Inside a helicopter's hollow tail boom runs a thin drive tube at 2,500 rpm. It needs a steady bearing part of the way along, or it would whirl. Design the piece that holds this bearing in the boom.

Datum: the drive tube's axis, which is level, at the bearing's front face.
- Bearing: 20 × 32 × 7 mm.
- Boom: round bore of 114.4 mm here, narrowing toward the tail by 0.05 mm per mm. Its axis passes 8.4 mm below the datum and climbs 0.9 degrees toward the tail.
- The piece enters from the boom's wide front end and stays there for good.
- The 20 mm tube must slide right through.
- Load: a few newtons of tube weight, plus vibration.

Keep it light, as it sits far behind the rotor. 200 a year.

The load is tiny; the awkward part is the geometry. The rim must follow a tapered bore whose axis is tilted and offset from the bearing's. Printing in PA12 gives that shape directly, without a tool or a special set-up.

The hanger is a shallow cup. Its conical rim, about 3 mm thick and 14 mm long, leaves 0.1 mm for adhesive against the boom, and its taper follows the bore, so that the film is even. A 3 mm web closes the cup and carries a 39 mm boss, 8.4 mm above the boom's axis.

The bearing seat is 32.3 mm across and 7 mm deep. The 0.15 mm gap is filled with adhesive, so the printed bore needs no machining. Behind it a 28 mm hole leaves a shoulder for the outer ring and passes the tube. Four 24 mm holes lighten the web at the sides and below; one at the top would cut into the raised boss.

CAD program (build123d, mm):

```python
"""Rear hanger. Holds a 6804 for the drive tube inside the boom.
Drawn in the helicopter's coordinates: x runs toward the tail, z up, and the brief's datum lies at (1260, 0, 588)."""

import math
from build123d import *

X = Vector(1, 0, 0)
Y = Vector(0, 1, 0)
CUT = Mode.SUBTRACT


def polar(radius, angle):
    return radius * math.cos(math.radians(angle)), radius * math.sin(math.radians(angle))


def boss(places, way, d, length, mode=Mode.ADD):
    """Cylinders that start at places."""
    add([Solid.make_cylinder(d / 2, length, Plane(Vector(p), z_dir=way)) for p in places], mode=mode)


def drill(places, way, d, depth):
    boss(places, way, d, depth, CUT)


TUB_X = (-215, 335)
SHAFT_Z = 588
BOOM_FLANGE = 20
TAIL_X = 1832.5
BOOM_ENDS, BOOM_WALL = ((TUB_X[1] + BOOM_FLANGE, 565.3, 163), (TAIL_X - 38, SHAFT_Z, 92)), 2  # x, height and diameter of root and end
HANGER_X = (760, 1260)


def boom_at(x):
    """Height of the axis and outside diameter."""
    (x0, *root), (x1, *end) = BOOM_ENDS
    return [a + (b - a) * (x - x0) / (x1 - x0) for a, b in zip(root, end)]


def boom_cone(x0, x1, depth=0.0):
    """The boom's cone between two stations, at a depth under its outside."""
    (z0, d0), (z1, d1) = boom_at(x0 - 5), boom_at(x1 + 5)
    axis = Vector(x1 - x0 + 10, 0, z1 - z0)
    cone = Solid.make_cone(d0 / 2 - depth, d1 / 2 - depth, axis.length, Plane((x0 - 5, 0, z0), x_dir=Y.cross(axis), z_dir=axis))
    return (cone & Solid.make_box(x1 - x0, 400, 400, Plane((x0, -200, z0 - 200)))).solid()


x = HANGER_X[1]

with BuildPart() as hanger:
    add(boom_cone(x - 4, x + 10, BOOM_WALL + 0.1))
    add(boom_cone(x - 5, x + 7, BOOM_WALL + 3), mode=CUT)
    boss([(x, 0, SHAFT_Z)], X, 39, 8)
    drill([(x, 0, SHAFT_Z)], X, 32.3, 7)
    drill([(x, 0, SHAFT_Z)], X, 28, 10)
    height, d = boom_at(x)
    drill([(x, y, height + z) for a in (0, 180, 235, 305) for y, z in [polar(0.3 * d, a)]], X, round(0.2 * d), 10)

result = hanger.part
```
